Gives a robot hand's palm its grip, and passes touch to a film under it. Datum: middle of the heel; X to the thumb, Z to the fingers, palm toward -Y. Places are x, z in mm.

- It fills a recess with its floor at y = -10.8, and ends flush with the palm at y = -12.5.
- Recess corners: (-40, 1.2), (22, 1.2), (22, 5.6), (-1.2, 12.6), (1.4, 45.2), (40, 45.2), (40, 63.7), (15.4, 66.2), (13.9, 78.3), (-0.5, 78.3), (-1.4, 70.4), (-18.3, 68.6), (-16.7, 25), (-40, 21); inner corners R1 to R7.
- The palm's edge cuts this off along (-23, -8), (-32.8, 12), (-37.6, 34) and (22.6, -8), (24.6, 7.5), (31.6, 14.5), (32.3, 42), (36.4, 90), rounded R5.
- Film: x = -14 to -3, z = 30 to 64, 0.2 thick.
- Touch 0.2 to 20 N. 300 a year.

The film has to feel 0.2 N through the pad, so the pad must be soft and thin. I mould it in silicone, in one piece, and bond it into the recess.

The recess leaves 1.7 mm. The back is flat except for a pocket 0.2 mm deep, 11 by 34 mm, which takes the film, so the rubber does not bulge there. Above the film 1.5 mm of rubber remains.

The front has curved grooves 0.6 mm deep, 4 mm apart, on circles round a point beyond the little finger. They give the grip edges and still leave 0.9 mm over the film at their deepest. One side of each groove is steep and the other shallow; both open outward, so the pad leaves its mould easily. The grooves stop short of most of the outline, which leaves a plain rim along the bonded edge.

CAD program (build123d, mm):

```python
"""Palm pad."""

import math
from functools import cache
from build123d import *

FILM_T = 0.2
PALM_FRONT = -12.5
PALM_BACK = 13.5
PALM_R = 5
PALM_BACK_R = 3
PALM_PAD_SEAT = -10.8
PALM_SIDES = [(-23, -8), (-32.8, 12, 40), (-37.6, 34), (-37.6, 90), (36.4, 90), (32.3, 42, 60), (31.6, 14.5, 8), (24.6, 7.5, 8), (22.6, -8)]
PALM_TOP = [(-45, 0), (40, 0), (40, 65), (16.6, 67.4, 3.5), (15, 79.6, 1.5), (-1.7, 79.6, 1.5), (-2.6, 71.6, 3.5), (-19.7, 69.8, 1.5),
            (-18, 26.1, 2.2), (-45, 21.4)]
PALM_PAD = [(-40, 1.2), (22, 1.2, 2), (22, 5.6, 2), (-1.2, 12.6, 7), (1.4, 45.2, 6), (40, 45.2), (40, 63.7), (15.4, 66.2, 4.5), (13.9, 78.3, 1),
            (-0.5, 78.3, 1), (-1.4, 70.4, 4.5), (-18.3, 68.6, 1), (-16.7, 25, 3.4), (-40, 21)]
PALM_RIBS = [(-40, 2.2), (17, 2.2, 1), (17, 6, 1), (-2.3, 11.8, 8), (0.4, 46.2, 7), (25, 46.2, 1), (27, 60, 2), (13.9, 65, 4), (12.8, 77.2, 1),
             (0.6, 77.2, 1), (-0.4, 69.4, 5), (-17.2, 67.6, 1), (-15.6, 24.1, 4.4), (-40, 20)]
RIB_CENTRE, PALM_RIB_PITCH, PALM_RIB_DEPTH = (-84, 126), 4, 0.6
PALM_FILM = (-14, 30, -3, 64)
CUT, KEEP, HERE = Mode.SUBTRACT, Mode.INTERSECT, Location()
PLANES = {"X": Plane.YZ, "Y": Plane.XZ, "Z": Plane.XY}
WAYS = {"X": Vector(1, 0, 0), "Y": Vector(0, 1, 0), "Z": Vector(0, 0, 1)}


def outline(*corners):
    """A face through corners (u, v), or (u, v, radius) where the corner is rounded."""
    spots, bends = [Vector(c[0], c[1]) for c in corners], []
    for k, corner in enumerate(corners):
        at = spots[k]
        a, b = (spots[k - 1] - at).normalized(), (spots[(k + 1) % len(spots)] - at).normalized()
        half, r = math.acos(max(-1, min(1, a.dot(b)))) / 2, corner[2] if len(corner) > 2 else 0
        bends.append((at + a * r / math.tan(half), at + (a + b).normalized() * (r / math.sin(half) - r), at + b * r / math.tan(half)) if r else (at,))
    edges = []
    for bend, following in zip(bends, bends[1:] + bends[:1]):
        edges += [Edge.make_three_point_arc(*bend)] if len(bend) > 1 else []
        edges += [Edge.make_line(bend[-1], following[0])] if (bend[-1] - following[0]).length > 1e-6 else []
    face = Face(Wire(edges))
    return face if face.normal_at().Z > 0 else -face


def panel(u0, v0, u1, v1, r=0):
    return outline((u0, v0, r), (u1, v0, r), (u1, v1, r), (u0, v1, r))


def prism(sketch, axis, start, end, mode=Mode.ADD, at=HERE):
    """Extrudes a sketch along an axis. Its u, v are y, z for X; x, z for Y; x, y for Z."""
    placed = at * Pos(WAYS[axis] * start) * PLANES[axis].location
    way = (at * Pos(WAYS[axis])).position - at.position
    return extrude([placed * f for f in sketch.faces()], amount=abs(end - start), dir=way * (end - start), mode=mode)


@cache
def palm_form():
    with BuildPart() as form:
        prism(outline(*PALM_SIDES), "Y", PALM_FRONT, PALM_BACK)
        sides = lambda face: [e for e in face.edges() if -7 < e.center().Z < 89]
        fillet(sides(form.faces().sort_by(Axis.Y)[0]), PALM_R)
        fillet(sides(form.faces().sort_by(Axis.Y)[-1]), PALM_BACK_R)
        prism(outline(*PALM_TOP), "Y", -14, 15, KEEP)
    return form.part


def rib_grooves(at=HERE):
    """Concentric valleys about a point beyond the little finger, sunk into the plane of the palm's face."""
    with BuildPart() as grooves:
        corners = []
        for k in range(18, 43):
            r = k * PALM_RIB_PITCH
            corners += [(r, 0.05), (r + 0.25 * PALM_RIB_PITCH, -PALM_RIB_DEPTH), (r + 0.85 * PALM_RIB_PITCH, 0.05)]
        revolve(Plane.XZ * outline(*corners, (corners[-1][0], 1), (corners[0][0], 1)), Axis.Z, 100)
    return at * Pos(RIB_CENTRE[0], PALM_FRONT, RIB_CENTRE[1]) * Rot(90, 0, 0) * Rot(0, 0, -100) * grooves.part


@cache
def palm_pad_form():
    with BuildPart() as valleys:
        add(rib_grooves())
        prism(outline(*PALM_RIBS), "Y", -15, 0, KEEP)
    with BuildPart() as form:
        add(palm_form())
        prism(outline(*PALM_PAD), "Y", -14, PALM_PAD_SEAT, KEEP)
        add(valleys.part, mode=CUT)
    return form.part


@cache
def palm_pad_core():
    with BuildPart() as core:
        prism(panel(*PALM_FILM), "Y", PALM_PAD_SEAT - FILM_T, PALM_PAD_SEAT + 1)
    return core.part


with BuildPart() as pad:
    add(palm_pad_form())
    add(palm_pad_core(), mode=CUT)

result = pad.part
```
